- Job: carries one end of a sprung twin-wheel drive, and passes an air spring's force to it. Two are used per drive, one before and one behind the wheels.
- Datum: middle between the twin wheels; x along their axis, y along the vehicle, z from the floor.
- Wheels: 250 mm across, axis at z 125, tyres out to x ±79.
- Bearing cheeks: 35 mm thick, centred on x ±105.5, top edge at z 200, ending at y 310. M12 threads at y 150 and 285; 8 mm dowels at y 215.
- Air spring on top at (0, 235): 7.9 kN down, piston 140 mm across with an M12 thread.
- Guide bushes at (±110, 345): 40 mm body, 60 mm square flange on top, four M6 screws at ±22. They must be free to find their posts before tightening.
- Moves 50 mm vertically, indoors.
- 40 a year.

At z 200 the tyres still reach y 100, so a plate right across the drive would hit them. This one starts at y 125 and ends at y 380, just past the bush flanges.

It is 20 mm 6061. The spring pushes in the middle and the cheeks carry at x ±105.5, so the moment is at most 7.9 kN x 211/4 = 417 N m. On the 241 mm of width left beside the centre hole, that is 26 MPa.

The outline and the bush holes are laser-cut. That is accurate enough, because the holes are 41 mm for a 40 mm bush: each bush shifts until it is tightened on its post. The cheeks do need an exact place, so the two 8 mm dowel holes are reamed in one set-up with the 13.5 mm screw holes. The M6 threads for the bushes are tapped straight into the plate.

CAD program (FreeCAD, mm):

```python
"""Drive lift plate; z = 0 is its underside, which lies 200 above the floor."""

import FreeCAD as App
import Part
from FreeCAD import Vector

MOUNT_HOLE = 13.5
CAGE_T, CAGE_R = 20, 30
BUSH_SCREW = 22
BUSH_HOLE = 41
DRIVE_PLATE = (290, 760)
DRIVE_POST, DRIVE_SPRING_Y, SADDLE_FROM = (110, 345), 235, 125
CHEEK_AT = 88
CHEEK_T = 35
CHEEK_SCREWS_Y = (150, 285)
CHEEK_DOWEL_Y = 215
DOWEL_D = 8
CHEEK_MID = CHEEK_AT + CHEEK_T / 2
LEAD_IN = 0.5


def four(x):
    """The corners of a square about the origin."""
    return [(a, b) for a in (-x, x) for b in (-x, x)]


def moved(points, x=0, y=0):
    return [(p[0] + x, p[1] + y) for p in points]


def drill(shape, points, d, depth):
    return shape.cut([Part.makeCylinder(d / 2, depth, Vector(x, y, 0)) for x, y in points])


def ream(shape, points, d, depth):
    """A fitting bore with its lead-in."""
    tools = []
    for x, y in points:
        lead = Part.makeCone(d / 2 + LEAD_IN, d / 2, LEAD_IN, Vector(x, y, 0))
        bore = Part.makeCylinder(d / 2, depth - LEAD_IN, Vector(x, y, LEAD_IN))
        tools.append(lead.fuse(bore))
    return shape.cut(tools)


def slab(length, width, height, radius, at=(0, 0, 0)):
    """A plate with round corners, standing on at."""
    x, y, z = at
    box = Part.makeBox(length, width, height, Vector(x - length / 2, y - width / 2, z))
    uprights = [e for e in box.Edges if abs(e.CenterOfMass.z - z - height / 2) < 1e-6]
    return box.makeFillet(radius, uprights)


def bush_seats(shape, points):
    shape = drill(shape, points, BUSH_HOLE, CAGE_T)
    return drill(shape, [p for at in points for p in moved(four(BUSH_SCREW), *at)], 6, CAGE_T)


SADDLE_SCREWS = [(x, y) for x in (-CHEEK_MID, CHEEK_MID) for y in CHEEK_SCREWS_Y]
SADDLE_DOWELS = [(-CHEEK_MID, CHEEK_DOWEL_Y), (CHEEK_MID, CHEEK_DOWEL_Y)]
SADDLE_BUSHES = [(-DRIVE_POST[0], DRIVE_POST[1]), DRIVE_POST]

plate = slab(DRIVE_PLATE[0], DRIVE_PLATE[1] / 2 - SADDLE_FROM, CAGE_T, CAGE_R / 2, (0, (DRIVE_PLATE[1] / 2 + SADDLE_FROM) / 2, 0))
plate = bush_seats(plate, SADDLE_BUSHES)
plate = ream(plate, SADDLE_DOWELS, DOWEL_D, CAGE_T)
plate = drill(plate, [*SADDLE_SCREWS, (0, DRIVE_SPRING_Y)], MOUNT_HOLE, CAGE_T)

result = plate.removeSplitter()
Part.show(result)
```
